A robot's battery pack stands in a cast aluminium well and is held from above by a steel strap. Something soft has to lie between pack and casting.

- The pack weighs 14 kg and has a flat steel underside, 172 x 212 mm.
- The well's floor offers 186 x 222 mm between walls and screw bosses, with a 3 mm fillet at the foot of the walls.
- With the strap tight, 3 mm remain between pack and floor.
- It must stop rattle and chafing over floor joints for years, in dry air with some dust, and stay put when the pack is drawn out.
- Demand is 1,500 a year.

A flat sheet does the whole job, so the choice is the material and the outline. EPDM rubber ages slowly and grips both surfaces. The pack presses with only 137 N on 172 x 212 mm, about 4 kPa, so solid rubber keeps its thickness and 3 mm fills the gap.

The mat measures 176 x 216 mm, 2 mm more than the pack on every side, so the steel edge never touches the casting even if the pack sits slightly off. At 216 mm it just covers the flat between the wall's fillets, and it lies down without curling up. Corners have an 8 mm radius. A steel-rule die cuts it from sheet in one stroke, and adhesive holds it to the floor.

CAD program (CadQuery, mm):

```python
"""Battery mat."""

import cadquery as cq

BATTERY_SIZE = (172, 212, 166)
MAT_T = 3

result = (
    cq.Workplane("XY")
    .rect(BATTERY_SIZE[0] + 4, BATTERY_SIZE[1] + 4)
    .extrude(MAT_T)
    .edges("|Z")
    .fillet(8)
)
```
